Wanted: a small wheel that presses a robot's rubbery toothed track to the ground. Wheels work in pairs, one either side of a 6 mm bracket plate. 160 a year.

Distances run sideways from the middle of that plate.

- Track: the wheel rolls on teeth that reach out to 23 mm. A guide rib begins at 28.9 mm at that height. The axle stands 38 mm above the teeth.
- Axle sleeve: 12 mm outside diameter, from 13 to 19 mm, with a 20 mm flange on its inboard side that locates the wheel. The sleeve must take the axle screw's clamp, not the wheel.
- A fixed bearing boss and its nut, up to 32 mm in diameter, reach out to 11 mm.
- Load: up to 325 N on one wheel, at 420 rpm.
- Mud, grit and water, without lubrication.

Acetal rolls quietly on the belt, takes up little water and turns cleanly. At 160 a year, turning from bar needs no mould.

The radius is 38 mm, as the axle height asks. The rim runs from 5 to 28 mm: 2 mm clear of the bracket plate, and 0.9 mm short of the guide rib, which then keeps the track in line. It covers the teeth over 18 mm.

A recess 35 mm wide and 8 mm deep swallows the fixed boss and nut. Beyond it a 5.9 mm web sits on the sleeve. The bore is 11.9 mm, a press fit on 12 mm. The web ends 0.1 mm below the sleeve's end, so the screw clamps metal only.

On the sleeve, 325 N / (12 × 5.9) gives 4.6 MPa, which is low for acetal. The outboard side is hollowed inside the rim, and six 10 mm holes are drilled through.

CAD program (CadQuery, mm):

```python
"""Road wheel."""

import cadquery as cq

WHEEL_W = 56
ROAD_R = 38
ROAD_EDGE = WHEEL_W / 2
TWIN_GAP = 5
TWIN_WEB = 13
TWIN_FACE = 19
SLEEVE_D = 12
SLEEVE_PROUD = 0.1

face = TWIN_FACE - SLEEVE_PROUD
bore_r = (SLEEVE_D - 0.1) / 2

piece = (
    cq.Workplane("XZ")
    .polyline([
        (35 / 2, TWIN_GAP + 0.5),
        (35 / 2 + 0.5, TWIN_GAP),
        (ROAD_R - 1, TWIN_GAP),
        (ROAD_R, TWIN_GAP + 1),
        (ROAD_R, ROAD_EDGE - 1),
        (ROAD_R - 1, ROAD_EDGE),
        (ROAD_R - 6, ROAD_EDGE),
        (ROAD_R - 8, face),
        (bore_r, face),
        (bore_r, TWIN_WEB),
        (35 / 2, TWIN_WEB),
    ])
    .close()
    .revolve(360, (0, 0), (0, 1))
)

holes = (
    cq.Workplane("XY")
    .polarArray(48 / 2, 0, 360, 6)
    .circle(10 / 2)
    .extrude(ROAD_EDGE)
)

result = piece.cut(holes)
```
